In a robot's elbow, this piece carries an 11 kg motor over a reducer and closes the reducer's grease room; 150 are needed a year. From the reducer's seat in the arm, its flange is 244 mm across and 20 mm high with sixteen holes for M8 screws on 226 mm, over threads 18 mm deep, its spigot is 208 mm across and ends at 32 mm with an O-ring in its top, and the well around it is 252 mm wide. The motor's 130 mm square face must stand at 60 mm, with a 110 mm pilot 5 mm high, a 3 mm O-ring, four M8 screws on 145 mm and an input gear 43 mm across, air must be let out while the motor is on, and the clamped joint must hold 2,540 N m.

Every seat lies on one axis, so the piece is turned from both sides, then drilled. Aluminium 6061-T6 keeps weight off the arm.

The same sixteen M8 x 60 screws clamp adapter, reducer and arm. Their heads sink 15 mm, which leaves 45 mm of grip and 15 mm of thread. At 16 kN each they hold 16 x 16 x 0.15 x 0.113 = 4.3 kN m by friction.

- At 248 mm across it has 2 mm of room all round in the well.
- It bears on the reducer's flange and stays 0.2 mm off the spigot's top. The O-ring seals that gap.
- The motor's bore is 7.3 mm deep, for the pilot and its squeezed ring. A 60 mm hole passes the input gear.
- The motor's M8 threads are blind, so they can't leak.
- A plugged vent sits 69.5 mm from the axis, just outside the motor's edge.

The model, in OpenSCAD:

```openscad
// Elbow adapter.

$fn = 96;

LEAD = 0.8;  // lead-in chamfer

// M8 screws
M = 8;
PITCH = 1.25;
CORE = 6.8;
CLEAR = 9;
COUNTERBORE = 15;

// RV110 reducer
flange = 20;
spigot = 208;
upper = 12;
case_circle = 226;
unit_top = flange + upper;

PILOT_DEEP = 5;
RING_GROOVE = 2.3;
SEALED_DEEP = PILOT_DEEP + RING_GROOVE;  // a pilot's bore, with an O-ring on its floor
VENT_R = 69.5;
VENT_THREAD = 12;
MOTOR_PILOT = 110;
MOTOR_CIRCLE = 145;
MOTOR_THREAD = 19;
d = 248;
top = 60;
ADAPTER_BORE = 60;
ADAPTER_GAP = 0.2;
counter = 15;  // depth of the case bolts' counterbores

eps = 1;

module polar_array(d, count, first = 0) {
    for (k = [0 : count - 1])
        rotate([0, 0, first + 360 * k / count])
            translate([d / 2, 0, 0])
                children();
}

// Half section of a motor adapter; z = 0 is the reducer's seat.
module adapter_profile() {
    r = d / 2;
    spigot_r = spigot / 2;
    pilot = MOTOR_PILOT / 2;
    floor_z = top - SEALED_DEEP;
    polygon([
        [spigot_r + LEAD, flange],
        [r - LEAD, flange],
        [r, flange + LEAD],
        [r, top - LEAD],
        [r - LEAD, top],
        [pilot + LEAD, top],
        [pilot, top - LEAD],
        [pilot, floor_z],
        [ADAPTER_BORE / 2, floor_z],
        [ADAPTER_BORE / 2, unit_top + ADAPTER_GAP],
        [spigot_r, unit_top + ADAPTER_GAP],
        [spigot_r, flange + LEAD]
    ]);
}

// Counterbored through hole, its mouth on z = 0.
module clear_hole(depth, counter) {
    translate([0, 0, -depth - eps])
        cylinder(d = CLEAR, h = depth + 2 * eps);
    translate([0, 0, -counter])
        cylinder(d = COUNTERBORE, h = counter + eps);
}

// Blind threaded hole with a drill point, its mouth on z = 0.
module tapped_hole(thread, depth) {
    rotate_extrude()
        polygon([
            [0, eps],
            [M / 2, eps],
            [M / 2, -thread],
            [CORE / 2, -thread],
            [CORE / 2, -depth],
            [0, -depth - 0.3 * CORE]
        ]);
}

difference() {
    rotate_extrude($fn = 384)
        adapter_profile();

    translate([0, 0, top]) {
        // Case bolts
        polar_array(case_circle, 16, 11.25)
            clear_hole(top - flange, counter);

        // Motor bolts
        polar_array(MOTOR_CIRCLE, 4, 45)
            tapped_hole(MOTOR_THREAD, MOTOR_THREAD + 2.5 * PITCH);

        // Plugged hole at the top of a grease room, where air and old grease leave.
        translate([0, VENT_R, 0])
            tapped_hole(VENT_THREAD, top - unit_top + 1);
    }
}
```
